The main housing of a fixtured electric screwdriver holds a drive unit that slides in from the rear. From the front face and the axis: a collar in front and a 24 mm flange behind clamp the front wall, each with a pilot for an 11 mm bore 3 mm deep, four M2.5 screws at 8 mm radius (45° to the flats) and a 2 mm pin at 10.25 mm, opposite the board. The unit is 24 mm across to 95.5 mm, has a 25 × 4 mm bearing there, then a 22 mm motor to 165 mm with 1.1 mm leads beside it. An M28 × 0.5 cap closes the rear. A bracket's M3 screws sit at 75 and 127 mm, 12.5 mm either side of the axis. On an adjacent side, M2.5 screws hold a cover at 48 mm (±8.1) and a connector block at 122.7 mm (±7.7), and M2 a circuit board at 55.5 mm (6.5 toward the bracket) and 93 mm (6.5 away); plugs up to 14.5 × 5.2 mm pass inside at about 31 and 125 mm. It carries 0.9 N m of torque (4 in a jam) and 1.8 N m of bending, passes the earth from the connector block to the collar, and is at most 35 mm thick. Yearly need: 200.

Bracket and board both want flat sides, and the drive wants coaxial bores, so I start from square 6061 bar, turn the inside and the ends, and mill the rest. At 200 a year an extrusion die would save little, since the bores need turning anyway.

A 30 mm square puts metal in the corners. The M3 holes, 5 mm deep at 12.5 mm from the centre, end 1.1 mm short of the motor bore. The front wall is 6.5 mm thick, enough for both 3 mm pilots with 0.5 mm between them.

The bore grows toward the rear so the unit can slide in: 24.5 mm, then a 25.02 mm bearing seat from 95 to 100 mm, then 27.5 mm. That last bore leaves 2.75 mm round the motor for leads and 1.25 mm of wall at the middle of each flat. Two windows, 18 × 10 and 26 × 11 mm, pass the plugs lengthwise. Both ends are turned to 45° cones that remove the sharp corners. The surface is anodised, with threads and seats masked, and also the front face and the pad under the connector block, which pass the earth on.

CAD program (build123d, mm):

```python
"""Body. Its front face is z = 0; the bracket's side is +Y (the top) and the board's side -X.

Names that end in _X are measured from the front of the tool's head, 85 mm ahead of the body's front face (BODY_X).
"""

import math
from build123d import *

def C(size):
    """A chamfer on a corner of a turned outline."""
    return "chamfer", size


CLEAR = {2: 2.4, 2.5: 2.9}  # clearance holes
PUSH = 0.02
SLIP = 0.03
LEAD_IN = 0.3
PLATE_T = 8
HEAD_L = 69
HEAD_END_X = PLATE_T + HEAD_L
PILOT_D = 11
WALL_T = 6.5
FLANGE_SCREW_R = 8
FLANGE_SCREWS = [(FLANGE_SCREW_R * math.cos(math.radians(a)), FLANGE_SCREW_R * math.sin(math.radians(a))) for a in (45, 135, 225, 315)]
CLOCK_PIN = (10.25, 0)
CLOCK_PIN_D = 2
COLLAR_W = 8
BODY_W, BODY_CORNER, BODY_L = 30, 1.5, 172.5
AXIS_Z = BODY_W / 2
BODY_X = HEAD_END_X + COLLAR_W
BODY_FRONT_D, BODY_REAR_D, BODY_SWING_D = 25.5, 29, 43  # the 45 degree cones run out beyond the corners
MAIN_BORE_D = 24.5
SUPPORT_D = 25
SUPPORT_SEAT = (95, 100)
SUPPORT_SEAT_D = SUPPORT_D + PUSH
CAP_THREAD = 28
CAP_PITCH = 0.5
REAR_BORE_D = CAP_THREAD - CAP_PITCH  # leaves 2.75 round the motor for its leads, and lets the support bearing pass them
REAR_THREAD_L, BODY_RELIEF_W, RELIEF_OVER = 6.5, 1.5, 0.1
BODY_OUTSIDE = [(BODY_FRONT_D, 0), (BODY_SWING_D, (BODY_SWING_D - BODY_FRONT_D) / 2),
                (BODY_SWING_D, BODY_L - (BODY_SWING_D - BODY_REAR_D) / 2), (BODY_REAR_D, BODY_L)]
REAR_THREAD_Z = BODY_L - REAR_THREAD_L
BODY_INSIDE = [(PILOT_D, 0, C(LEAD_IN)), (PILOT_D, WALL_T), (MAIN_BORE_D, WALL_T), (MAIN_BORE_D, SUPPORT_SEAT[0]), (SUPPORT_SEAT_D, SUPPORT_SEAT[0]),
               (SUPPORT_SEAT_D, SUPPORT_SEAT[1]), (REAR_BORE_D, SUPPORT_SEAT[1] + 2), (REAR_BORE_D, REAR_THREAD_Z - BODY_RELIEF_W),
               (CAP_THREAD + RELIEF_OVER, REAR_THREAD_Z - BODY_RELIEF_W), (CAP_THREAD + RELIEF_OVER, REAR_THREAD_Z), (CAP_THREAD, REAR_THREAD_Z), (CAP_THREAD, BODY_L, C(0.1))]
ROW_Y, ROW_FIRST, ROW_PITCH = 12.5, 75, 26  # two rows of M3 fixture holes in the top face; set screws blank every other pair
FIXTURE_HOLES = [(side * ROW_Y, ROW_FIRST + k * ROW_PITCH) for k in range(4) for side in (1, -1)]
FIXTURE_THREAD = 5
WINDOWS = [(31, 18, 10), (125, 26, 11)]  # centre, length and width; the gauge's and the motor's leads pass with their plugs on
WINDOW_R = 2.2
COVER_X = 99.5
COVER_SCREW_Y = 8.1
FRONT_SCREWS_AT = 33.5
BLOCK_FROM = 105
FOOT_HOLES = [(3.2, side * 7.7) for side in (1, -1)]  # M2.5
BOARD_X = 167
BOARD_HOLES = [(-26.5, 6.5), (11, -6.5)]


def half_section(outside, inside=None):
    """The sketch that a turned piece is revolved from. Both outlines are (diameter, z) from front to rear; a corner may carry C()."""
    corners = [*outside, *reversed(inside or [(0, outside[0][1]), (0, outside[-1][1])])]
    with BuildSketch() as section:
        with BuildLine():
            Polyline(*[(d / 2, z) for d, z, *_ in corners], close=True)
        make_face()
        for d, z, (kind, size) in [corner for corner in corners if len(corner) == 3]:
            vertex = section.vertices().sort_by_distance((d / 2, z))[0]
            chamfer(vertex, size) if kind == "chamfer" else fillet(vertex, size)
    return Plane.XZ * section.sketch


def bored(plane, d, depth, mouth=0, point=False):
    """The half section of a hole that goes along the plane's z, with a lead-in at its mouth and a drill's point at its end."""
    wall = [(d + 2 * mouth, 0), (d, mouth)] if mouth else [(d, 0)]
    return plane * half_section([*wall, (d, depth)], [(0, 0), (0, depth + 0.3 * d * point)])


SIDE_HOLES = [(2.5, side * COVER_SCREW_Y, COVER_X + FRONT_SCREWS_AT - BODY_X) for side in (1, -1)]
SIDE_HOLES += [(2.5, y, COVER_X + BLOCK_FROM + x - BODY_X) for x, y in FOOT_HOLES]
SIDE_HOLES += [(2, y, BOARD_X + x - BODY_X) for x, y in BOARD_HOLES]
SIDE_HOLE_DEPTH = 8

with BuildPart() as body:
    with BuildSketch():
        RectangleRounded(BODY_W, BODY_W, BODY_CORNER)
    extrude(amount=BODY_L)
    revolve(half_section(BODY_OUTSIDE, BODY_INSIDE), Axis.Z, mode=Mode.INTERSECT)
    with BuildSketch(Plane.YZ.offset(-AXIS_Z)):
        for z, length, width in WINDOWS:
            with Locations((0, z)):
                RectangleRounded(width, length, WINDOW_R)
    extrude(amount=SIDE_HOLE_DEPTH, mode=Mode.SUBTRACT)
    holes = [((*at, 0), (0, 0, 1), CLEAR[2.5], WALL_T, 0, False) for at in FLANGE_SCREWS]
    holes += [((*CLOCK_PIN, 0), (0, 0, 1), CLOCK_PIN_D + SLIP, WALL_T, LEAD_IN, False)]
    holes += [((x, AXIS_Z, z), (0, -1, 0), 3, FIXTURE_THREAD, 0, False) for x, z in FIXTURE_HOLES]
    holes += [((-AXIS_Z, y, z), (1, 0, 0), d, SIDE_HOLE_DEPTH, 0, False) for d, y, z in SIDE_HOLES]
    for at, way, *sizes in holes:
        revolve(bored(Plane(at, z_dir=way), *sizes), Axis(at, way), mode=Mode.SUBTRACT)

result = body.part
```
